- Job: joins the two beams of a low trolley track to the bearer that projects from each column of a welding gantry.
- Below: a box-section bearer, 120 mm wide, passes under the middle. The part is joined to it for good.
- Above: two track beams, each 100 mm wide, run at right angles to the bearer. Their centres are 190 mm to either side of the part's middle.
- Each beam is held from below by two M12 bolts, 150 mm to either side of the bearer's centre line.
- Height between bearer and beams: 20 mm.
- Load: up to 10 kN downward from loaded trolley and track, half on each beam. It may bear at one bolt line while the trolley passes.
- Indoors, with some spatter.
- 120 a year.

The bearer is much narrower than the bolt pattern, so the part has to carry the beams beyond it on both sides. A flat plate does that, cut from 20 mm S235 and welded to the bearer.

It measures 370 x 510. The 510 leaves a 15 mm ledge outside each beam, and the 370 leaves 35 mm from bolt centre to edge. The M12 bolts need four 13.5 mm holes, where their heads are clear of the bearer's flanks. Without them the plate cannot be bolted to the beams. They go right through, at x = ±150 mm and y = ±190 mm from the plate's middle.

The worst case is 5 kN at a bolt line, 90 mm beyond the bearer. Counting only the 115 mm of plate under one beam and its ledge, the stress is 5,000 × 90 / (115 × 20² / 6) = 59 MPa, which S235 carries easily. The corners are rounded to 15 mm. Nothing needs milling.

The model, in build123d:

```python
"""Track saddle."""

import math
from collections import defaultdict
from functools import cache
from build123d import *

X, Y, Z = Vector(1, 0, 0), Vector(0, 1, 0), Vector(0, 0, 1)
CUT = Mode.SUBTRACT
PITCH = {3: 0.5, 4: 0.7, 5: 0.8, 6: 1, 8: 1.25, 10: 1.5, 12: 1.75, 16: 2, 20: 2.5}  # ISO 261
FLANGE = 20
TRACK_Y = (-460, -80)
HOLES = defaultdict(list, {"Track saddle": [  # mouth, axis out of it, and the sizes for bit: M12 clearance, from below
    ((x, s * (TRACK_Y[1] - TRACK_Y[0]) / 2, 0), -Z, 13.5, FLANGE, 0, True, 0, 0, False) for x in (-150, 150) for s in (-1, 1)]})
FRONT = Plane(origin=(0, 0, 0), x_dir=X, z_dir=-Y)  # sketch x, y are the piece's x, z


def outline(plane, points, radius=0):
    with BuildSketch(plane) as sketch:
        Polygon(*points, align=None)
        if radius:
            fillet(sketch.vertices(), radius)
    return sketch.sketch


def oblong(plane, width, height, radius=0, at=((0, 0),)):
    with BuildSketch(plane) as sketch:
        with Locations(*at):
            RectangleRounded(width, height, radius) if radius else Rectangle(width, height)
    return sketch.sketch


def spun(points, mode=Mode.ADD):
    """Revolves (radius, z) points about Z."""
    revolve(outline(FRONT, points), Axis.Z, mode=mode)


def tap_drill(size):
    return {8: 6.8, 12: 10.2}.get(size, size - PITCH[size])


@cache
def bit(d, depth, thread, through, sunk_d, sunk, reamed):
    """The room that drill, tap and counterbore leave."""
    core, end = (tap_drill(d) if thread else d) / 2, depth + 0.5 * through
    steps = [(sunk_d / 2, sunk)] * bool(sunk) + [(d / 2, thread)] * bool(thread and not through) + [(d / 2 if through else core, end)]
    points, top = [(0, 0.5)], 0.5
    for radius, deep in steps:
        points += [(radius, top), (radius, -deep)]
        top = -deep
    with BuildPart() as p:
        spun(points + [(0, -end - (not through) * core / math.tan(math.radians(59)))])
    return p.part


def drilled(name):
    """Cuts the holes that HOLES lists for this piece."""
    if HOLES[name]:
        add([Plane(at, z_dir=axis) * bit(*sizes) for at, axis, *sizes in HOLES[name]], mode=CUT)


def panel(width, height, radius=0, *at):
    return oblong(Plane.XY, width, height, radius, at or [(0, 0)])


with BuildPart() as p:
    extrude(panel(370, TRACK_Y[1] - TRACK_Y[0] + 130, 15), FLANGE, Z)
    drilled("Track saddle")

result = p.part
```
